- **Job:** ends a servo motor's stack of stator sheets, and centres an aluminium bracket on it. One at each end, so 10,000 a year.
- **Datum:** the face on the sheets, and the motor's axis.
- **Sheets:** 85 mm across flats, corners hollowed out for mounting screws.
- **Bracket:** its face lies 2.5 mm from the datum. Its centring bore is 76 mm and 2.5 mm deep.
- **Bolts:** four M4 pass through on an 84 mm circle, at 30°, 150°, 210° and 330°, each clamping with 3.2 kN.
- **Winding:** within 5 mm of the sheets its end turns reach radius 34.5, at 200 V.
- **Accuracy:** the bracket must run true to the stator's bore, as the air gap is only 0.5 mm.
- The rim is outside, in coolant splash.

Truth to the bore decides the method. The plate is blanked from S235, which welds to the sheets. Its face and spigot are turned only after welding, with the stack held in its own bore. Scatter in the sheets then has no effect.

The plate is 2.5 mm thick, with a spigot 2 mm high, so the bracket lands on the flat face before the spigot reaches the bottom of its 2.5 mm seat. The spigot measures 75.97 mm for a 76 mm bore, and has a 0.3 mm lead-in.

The 73 mm bore leaves 2 mm to the end turns and a spigot wall of about 1.5 mm. Bolt holes are 4.5 mm, which leaves 1.8 mm between hole and spigot. The outline follows the sheets but stands 0.2 mm proud, with a 0.2 mm chamfer on its outer rim.

Nothing in this shape withstands the coolant: bare S235 rusts, and the spigot's 0.03 mm of slip alone lets splash through to the winding. So the rim is painted after turning. The turned face stays bare where the bracket bears on it, and is seated there with anaerobic sealant, which still lets metal bear on metal.

The model, in CadQuery:

```python
"""End plate."""

import math
import cadquery as cq

BODY = 85  # across flats
LOBE = 26.5  # half width of a flat, to the corner scoop
SCOOP = (33.6, 27)  # where the scoop's flank meets its floor
LOBE_R, SCOOP_R = 4, 5
TIE_PCD, TIE_ANGLES = 84, (30, 150, 210, 330)  # tie bolts in the side lobes
TIE_HOLE = 4.5
SPIGOT_D = 76
SPIGOT_H = 2
SPIGOT_LEAD = 0.3
FINE_EDGE = 0.2
SLIP = 0.03  # comes off a spigot
PLATE_T, PLATE_BORE, PLATE_PROUD = 2.5, 73, 0.2


def polar(radius, angle):
    return radius * math.cos(math.radians(angle)), radius * math.sin(math.radians(angle))


def body_corners(across=BODY, lobe=LOBE, scoop=SCOOP):
    grow = (across - BODY) / 2
    a, (c, d) = lobe + grow, (scoop[0] + grow, scoop[1] + grow)
    quarter = [(across / 2, a), (c, d), (d, c), (a, across / 2)]
    return [[(u, v), (-v, u), (-u, -v), (v, -u)][k] for k in range(4) for u, v in quarter]


def from_axis(edge):
    return math.hypot(edge.Center().x, edge.Center().y)


# The rim is painted after turning; the bare face is seated on the bracket with anaerobic sealant
spigot, top = (SPIGOT_D - SLIP) / 2, PLATE_T + SPIGOT_H
lobe_reach = 45  # the lobe corners lie outside this radius, the scoop corners inside

plate = (
    cq.Workplane("XY")
    .polyline(body_corners(BODY + 2 * PLATE_PROUD))
    .close()
    .extrude(PLATE_T)
    .edges("|Z")
    .filter(lambda e: from_axis(e) > lobe_reach)
    .fillet(LOBE_R)
    .edges("|Z")
    .filter(lambda e: from_axis(e) < lobe_reach)
    .fillet(SCOOP_R)
    .faces(">Z")
    .edges()
    .chamfer(FINE_EDGE)
)

boss = (
    cq.Workplane("XY")
    .workplane(offset=PLATE_T)
    .circle(spigot)
    .extrude(SPIGOT_H)
    .faces(">Z")
    .edges()
    .chamfer(SPIGOT_LEAD)
)

bore = cq.Workplane("XY").circle(PLATE_BORE / 2).extrude(top)
tie_holes = (
    cq.Workplane("XY")
    .pushPoints([polar(TIE_PCD / 2, a) for a in TIE_ANGLES])
    .circle(TIE_HOLE / 2)
    .extrude(top)
)

result = plate.union(boss).cut(bore).cut(tie_holes)
```
